This shell lines and covers the right shank of a walking brace, against the wearer's calf. An aluminium yoke inside it takes all the knee and strap loads. Made to measure, ten a year.

Datum: the floor under the wearer's middle; x outward, y back, z up.

- Yoke: a 20 mm plate, leaning forward 18 degrees as it rises from (y 63.5, z 280). Its stem is at x 96, 17.5 mm wide; two arms rise to the strap. The outer arm ends in an upright blade, x 190 to 198, y -12 to 30. It is bonded in.
- Shin strap: M5 screws at y 3, z 430. The strap's ends bear at x 56 and 178, the screw heads at x 48 and 194.
- A 14 mm leaf spring stands at x 96, up to z 253.
- The foot's cover joins at z 225. The knee's nut plate has its cap from z 499 up on the outer side, and its foot reaches down inside to z 490. The knee's tab is screwed to the blade's outer face: x 198 to 208, y -20 to 38, from z 488 up.
- Calf: about 115 mm wide at z 430, 75 mm at z 300. The knee bends 95 degrees and mustn't pinch.

Since the yoke carries the loads, the shell can be as thin as handling allows. It follows one wearer's calf, so I print it in PA12 powder, without a mould.

It is a trough, open to the front, with walls of 1.3 to 1.4 mm, and of 2.1 mm from about z 455 up. The front edges are rolled to 2 mm or more, for stiffness and for the skin. It thickens over the leaf and where the yoke's arms pass.

The yoke's bed is open to the back, square to the leaning plate, so the yoke is laid in from behind. The bed leaves 0.15 mm for glue round its outline. A hollow strut, 1.4 mm thick and also open behind, covers the blade.

At the strap, flat 24 mm seats give its ends a square face. The top edge dips to about z 460 at the back, to leave room for the flesh behind a bent knee. The inner side rises to about z 520; the outer stops just under the nut plate's cap. The flesh behind a bent knee presses on the top edge. A 1.4 mm wall would leave that edge 0.6 mm short of the front edges' 2 mm, with room for a radius of only 0.7 mm. So the wall thickens outward there, to 2.1 mm. The edge is printed square; before the shell is worn, I sand it to a full round, 1 mm in radius, and check it with a radius gauge. Under the cap, the strut's 1.4 mm edge lies beside the knee, in front of that fold; I sand its corners to a 0.5 mm radius.

The model, in CadQuery:

```python
"""Right shell. It is drawn as the left one, with x outward, and mirrored at the end: in the result, outward is -x."""

import math
import cadquery as cq

KNEE_X = 190
KNEE_Z = 540
CLEAR = {4: 4.5, 5: 5.5, 6: 6.6}  # clearance holes
BOND = 0.15
FLOOR_Z = -28
TAB_X = (8, 18)
TAB_Z = -52
TAB_SINK_D = 9
YOKE_AT, YOKE_LEAN = (63.5, 280), 18  # y and z of its fork; both arms lie in one plate that leans forward from there
SEATED = 0.03  # the glue film between the yoke's front and its bed
LEAF_X, LEAF_W, LEAF_FIT, LEAF_TOP = 96, 14, 0.25, 253
STEM_W = 17.5
STEM_Y = 57.5
STEM_FOOT = 197
BLADE_X, BLADE_Y = (KNEE_X + TAB_X[0] - 8, KNEE_X + TAB_X[0]), -12  # the outer arm's upright end
BLADE_KNEE, EAR_KNEE, EAR_END = (432, 392), 380, [(-7, 429, 6), (4, 441, 6)]  # heights at which each arm leaves the plate's plane; the inner one's end
YOKE = [(LEAF_X + STEM_W / 2, -100, 0), (LEAF_X + STEM_W / 2, -12, 30), (154, 38.5, 150), (186, 112, 150), (BLADE_X[1], 212, 60), (BLADE_X[1], 270, 0), (BLADE_X[0], 270, 0),
        (BLADE_X[0], 212, 60), (177, 121, 150), (145.5, 50, 130), (100, -0.5, 12), (82, 50, 100), (72, 96, 300), (52.5, 150, 30), (52.5, 190, 0), (48, 190, 0), (48, 150, 30),
        (67, 94, 300), (76.5, 47, 100), (LEAF_X - STEM_W / 2, 2, 40), (LEAF_X - STEM_W / 2, -100, 0)]
CAP_Z = KNEE_Z - 41
LEAF_FRONT = [(59, LEAF_TOP), (57.5, 200)]  # from its top to below the parting
SHELL = [(112, 76, 534, 0, 76, 100, 112, 76, 90, 88, 1.4, 2, 1.4, 0, 0), (112, 73, 480, 0, 64, 101, 114, 74, 87, 88, 1.4, 2.4, 1.4, 0, 0),
         (112, 69, 432, 0, 53.5, 97, 112, 70, 79, 88, 1.3, 2.6, 1.3, 4, 2), (112, 65, 390, 0, 47, 90, 108, 66, 70, 88, 1.3, 2.6, 1.3, 4.5, 7),
         (110, 61, 350, 0, 41, 80, 100, 60, 58, 85, 1.3, 2.6, 1.3, 4.5, 8), (105, 57.5, 305, 0, 37, 46, 80, 46, 34, 72, 1.3, 2.4, 1.3, 3.5, 5),
         (99, 54, 255, 0, 30.5, 23, 65, 30.5, 18, 62, 1.4, 2.2, 4.2, 0, 0), (94.5, 52, 200, 0, 23.5, 13, 58, 22.5, 12, 56, 1.4, 2.2, 6, 0, 0),
         (91.5, 50.5, 150, 0, 21.5, 12, 55, 20.5, 11, 55, 1.4, 2.2, 5.5, 0, 0), (89, 49.5, 108, 0, 23.5, 13, 55, 24, 14, 55, 1.4, 2.2, 5.5, 0, 0),
         (87.5, 49, 70, 4, 22, 13, 52, 25, 15, 52, 2, 2.4, 5.5, 0, 0), (88, 41.5, 43, 42, 22.5, 9, 45, 26.5, 10, 45, 2.2, 2.2, 5, 0, 0),
         (90, 22, 31.5, 82, 25.5, 4, 35, 27.5, 4, 35, 2.4, 2.4, 4, 0, 0), (95, 0, 29, 86, 25, 1, 30, 29, 1, 30, 2.6, 2.4, 3, 0, 0),
         (102, -40, 26.4, 88, 25, 1, 30, 33, 1, 30, 2.6, 2.2, 2.8, 0, 0), (109, -80, 30, 98, 31, 1, 30, 39, 1, 30, 2.7, 2.2, 2.8, 0, 0),
         (116, -120, 38.6, 103, 38, 1, 30, 38, 1, 30, 2.8, 2.2, 2.8, 0, 0), (121, -152, 51, 108, 33, 1, 30, 31, 1, 30, 2, 2, 2, 0, 0),
         (125, -180, 64, 108, 22, 1, 30, 17, 1, 30, 2, 2, 2, 0, 0)]
SHELL_ROWS, SHELL_POINTS, KEEL_HALF, SWELL_HALF, EDGE_W, STRUT_WALL = 48, 13, 12, 8, 8, 1.4
SHELL_TOP = [(-40, 440), (-27, 482), (-16, 510), (4, 523), (24, 514), (38, 486), (54, 465), (100, 460)]
TOP_WALL, TOP_FROM = 2.1, 450  # the wall above this height; its top edge is printed square, then sanded to a full round, 1 in radius
STRUT = [(CAP_Z, 180, 199.5, -17, 34), (475, 179, 199.5, -15.5, 34), (436, 178.2, 195, -13.7, 35), (412, 177.4, 192, -10, 35), (392, 173, 187, -4, 30), (370, 170.5, 178, 2, 24)]
SEAM_Z, SEAM_H, SEAM_RISE = 408, 2, 0.7  # where the strut joins the cradle
BACK_SLOT = (123, 437, 4.5, 18)  # x, z, width, height
STRAP_AT = (3, 430)
STRAP_X = (56, 178)
STRAP_OUT = (48, 194)
STRAP_BOSS = 24
STRAP_SEAT = (5, STRUT_WALL)
VENTS, VENT_D = [(-4, 419), (-4, 409)], 5  # in the inner wing, under the strap's screw
SLEEVE_NUT, SLEEVE_NUT_HOLE = (7, 10, 14, 1.8), 7.2  # one is pushed into each end of the strap, its flat head flush toward the leg: diameter, length, head
PAD_X = 119
PARTING_Z = 225
UP = cq.Vector(0, 0, 1)


def polar(r, angle, at=(0, 0)):
    return at[0] + r * math.cos(math.radians(angle)), at[1] + r * math.sin(math.radians(angle))


def outline(sketch, corners):
    """A closed wire through corners (u, v) or (u, v, radius), drawn on a workplane."""
    points, bends = [cq.Vector(c[0], c[1]) for c in corners], []
    for k, p in enumerate(points):
        r = corners[k][2] if len(corners[k]) > 2 else 0
        if not r:
            bends.append([p])
            continue
        before, after = (p - points[k - 1]).normalized(), (points[(k + 1) % len(points)] - p).normalized()
        angle = math.atan2(before.cross(after).z, before.dot(after))
        if abs(angle) < 1e-6:
            bends.append([p])
            continue
        reach = r * math.tan(abs(angle) / 2)
        middle = p + (after - before).normalized() * (r * (1 / math.cos(angle / 2) - 1))
        bends.append([p - before * reach, middle, p + after * reach])
    at = bends[0][0]
    sketch = sketch.moveTo(at.x, at.y)
    for bend in bends:
        if (bend[0] - at).Length > 1e-6:
            sketch = sketch.lineTo(bend[0].x, bend[0].y)
        if len(bend) > 1:
            sketch = sketch.threePointArc((bend[1].x, bend[1].y), (bend[2].x, bend[2].y))
        at = bend[-1]
    return sketch.close()


def pin(d, at, x0, x1):
    """A cylinder along x."""
    return cq.Workplane("YZ", origin=(x0, *at)).circle(d / 2).extrude(x1 - x0)


def block(size, corner):
    """A box from its lowest corner."""
    return cq.Workplane("XY").box(*size, centered=False).translate(corner)


def loft(wires, ruled=False):
    return cq.Workplane(obj=cq.Solid.makeLoft(wires, ruled))


def evenly(rows, count, place=3):
    """Rows at even steps, on curves that pass through the given ones without overshoot."""
    steps = [math.dist(a[:place], b[:place]) for a, b in zip(rows, rows[1:])]
    rates = [[(v - u) / h for u, v in zip(a, b)] for a, b, h in zip(rows, rows[1:], steps)]
    slopes = [rates[0], *([2 * p * q / (p + q) if p * q > 0 else 0 for p, q in zip(a, b)] for a, b in zip(rates, rates[1:])), rates[-1]]
    out = []
    for i in range(count):
        s, k = i * sum(steps) / (count - 1), 0
        while k < len(steps) - 1 and s > steps[k]:
            s, k = s - steps[k], k + 1
        t, h = s / steps[k], steps[k]
        out.append([(1 + 2 * t) * (1 - t) ** 2 * a + t * (1 - t) ** 2 * h * p + t * t * (3 - 2 * t) * b + t * t * (t - 1) * h * q for a, b, p,
                    q in zip(rows[k], rows[k + 1], slopes[k], slopes[k + 1])])
    return out


def toward(a, b, length):
    """The point that lies length from corner a toward corner b."""
    f = length / math.dist(a[:2], b[:2])
    return a[0] + (b[0] - a[0]) * f, a[1] + (b[1] - a[1]) * f


def grown(corners, grow):
    """An outline grown all round if it runs clockwise, else shrunk."""
    points, out = [cq.Vector(c[0], c[1]) for c in corners], []
    for k, p in enumerate(points):
        before, after = (p - points[k - 1]).normalized(), (points[(k + 1) % len(points)] - p).normalized()
        shift = UP.cross(before + after) * (grow / (1 + before.dot(after)))
        r = corners[k][2]
        out.append((p.x + shift.x, p.y + shift.y, r and r - math.copysign(1, before.cross(after).z) * grow))
    return out


def yoke_front(z):
    """The y of the yoke's plate at a height."""
    return YOKE_AT[0] - (z - YOKE_AT[1]) * math.tan(math.radians(YOKE_LEAN))


def shell_section(x, y, z, pitch, inner_w, inner_d, inner_wrap, outer_w, outer_d, outer_wrap, wall, edge, keel, inner_swell, outer_swell):
    """An open trough with rolled edges. It thickens over the leaf, over both arms of the yoke and toward the top edge."""
    wall = TOP_WALL if z > TOP_FROM else wall
    front, back, steps = [], [], list(range(2 * SHELL_POINTS + 1))
    hump = lambda off, half: math.exp(-(off / half) ** 4)
    for k in steps:
        u = k / SHELL_POINTS - 1
        w, d, wrap, swell = (inner_w, inner_d, inner_wrap, inner_swell) if u < 0 else (outer_w, outer_d, outer_wrap, outer_swell)
        top = math.radians(wrap)
        p = cq.Vector(w * math.sin(top * u) / math.sin(top), -d * (1 - math.cos(top * u)) / (1 - math.cos(top)))
        outward = cq.Vector(d * math.sin(top * u) / (1 - math.cos(top)), w * math.cos(top * u) / math.sin(top)).normalized()
        rim = (edge - wall) * hump((1 - abs(u)) * math.hypot(w, d), EDGE_W)
        more = [rim, (keel - wall) * hump(x + p.x - LEAF_X, KEEL_HALF), swell * hump(y + p.y - yoke_front(z), SWELL_HALF)]
        front.append(p)
        back.append(p + outward * (wall + min(rim, 0) + math.hypot(*(max(m, 0) for m in more))))
    ends = [cq.Edge.makeSpline([a, (a + b) * 0.5 + (b - a).cross(UP) * 0.3, b], parameters=[0, 1, 2]) for a, b in ((front[-1], back[-1]), (back[0], front[0]))]
    section = cq.Wire.assembleEdges([cq.Edge.makeSpline(front, parameters=steps), ends[0], cq.Edge.makeSpline(back[::-1], parameters=steps), ends[1]])
    return section.moved(cq.Location((x, y, z), (1, 0, 0), -pitch))


def yoke_fronts():
    """The fronts of the outer arm and the inner one seen from the side: each runs from its end down to the stem."""
    at_z = lambda z: (yoke_front(z), z, 40)
    stem = at_z(YOKE_AT[1] + (YOKE_AT[0] - STEM_Y) / math.tan(math.radians(YOKE_LEAN)))
    return ([(BLADE_Y, KNEE_Z + FLOOR_Z, 0), (BLADE_Y, BLADE_KNEE[0], 20), at_z(BLADE_KNEE[1]), stem],
            [*EAR_END[::-1], at_z(EAR_KNEE), stem])


def strut_section(z, x0, x1, y0, y1, more=0):
    return outline(cq.Workplane("XY", origin=(0, 0, z)),
                   [(x0, y0 - more, 2), (x1 + more, y0 - more, 2), (x1 + more, y1, 4 + more), (x0, y1, 2)]).val()


def arm_bed(front, way, beyond):
    """The room behind one arm's front, from the leaf's middle outward or inward."""
    front = [(y - SEATED, z, r) for y, z, r in front]
    top = toward(front[0], front[1], -beyond)
    return outline(cq.Workplane("YZ", origin=(LEAF_X, 0, 0)),
                   [top, *front[1:], (STEM_Y - SEATED, STEM_FOOT - 1), (150, STEM_FOOT - 1), polar(140, YOKE_LEAN, top)]).extrude(way * 110)


def yoke_bed():
    """The yoke's room in the shell. It is laid in from behind, square to its plate"""
    outer, inner = yoke_fronts()
    plate = (
        outline(cq.Workplane("XZ", origin=(0, -50, 0)), grown(YOKE[::-1], BOND))
        .extrude(-170)
        .rotate((0, 0, 0), (1, 0, 0), YOKE_LEAN)
        .translate((0, *YOKE_AT))
    )
    return arm_bed(outer, 1, 1).union(arm_bed(inner, -1, -4)).intersect(plate)  # the ear's end is round


def make_left_shell():
    upper, lower, foot = STRUT[-3:]
    seam = [[a + (b - a) * (z - upper[0]) / (lower[0] - upper[0]) for a, b in zip(upper, lower)] for z in (SEAM_Z, SEAM_Z + SEAM_H)]
    hollow = [*((*row[:4], row[4] + 5) for row in STRUT[:-1]), (foot[0] + 1, *foot[1:4], foot[4] - 4)]  # the strut is open to the back

    # calf cradle, with the leaf's bed
    behind_leaf = (
        cq.Workplane("YZ", origin=(LEAF_X, 0, 0))
        .polyline([*LEAF_FRONT, (100, LEAF_FRONT[-1][1]), (100, LEAF_TOP)])
        .close()
        .extrude(LEAF_W / 2 + LEAF_FIT, both=True)
    )
    above = cq.Workplane("YZ").spline(SHELL_TOP).lineTo(100, 560).lineTo(-40, 560).close().extrude(220)
    shell = (
        loft([shell_section(*row) for row in evenly(SHELL, SHELL_ROWS)])
        .cut(block((220, 300, PARTING_Z), (0, -200, 0)))
        .cut(behind_leaf)
        .cut(above)
        .cut(block((80, 160, 60), (150, -50, CAP_Z - 0.5)))
    )

    shell = (
        shell
        .union(loft([strut_section(z - 0.5, *rest) for z, *rest in STRUT], ruled=True))
        .union(loft([strut_section(z, x0 + 1, *rest, SEAM_RISE) for z, x0, *rest in seam]))
        .cut(loft([strut_section(z, x0 + STRUT_WALL, x1, y0, y1, -STRUT_WALL) for z, x0, x1, y0, y1 in hollow], ruled=True))
    )

    for inside, outside, thick, way in zip(STRAP_X, STRAP_OUT, STRAP_SEAT, (-1, 1)):  # flat seats for the strap and its screws
        shell = (
            shell
            .union(pin(12, STRAP_AT, inside, outside))
            .union(pin(STRAP_BOSS + 2 * STRUT_WALL, STRAP_AT, inside, inside + way * thick))
            .cut(pin(STRAP_BOSS, STRAP_AT, inside, inside - way * 10))
            .cut(pin(SLEEVE_NUT_HOLE, STRAP_AT, inside, inside + way * SLEEVE_NUT[1]))
            .cut(pin(TAB_SINK_D, STRAP_AT, outside, outside + way * 10))
        )
    shell = shell.cut(pin(CLEAR[5], STRAP_AT, 0, 220))
    for at in VENTS:
        shell = shell.cut(pin(VENT_D, at, 0, PAD_X))

    x, z, width, height = BACK_SLOT
    return (
        shell
        .cut(cq.Workplane("XZ", origin=(x, 100, z)).slot2D(height, width, 90).extrude(50))
        .cut(yoke_bed())
        .cut(block((20, 80, 40), (BLADE_X[1] - BOND - 1, -30, KNEE_Z + TAB_Z - 0.5)))  # for the knee's tab
    )


result = make_left_shell().mirror("YZ")
```
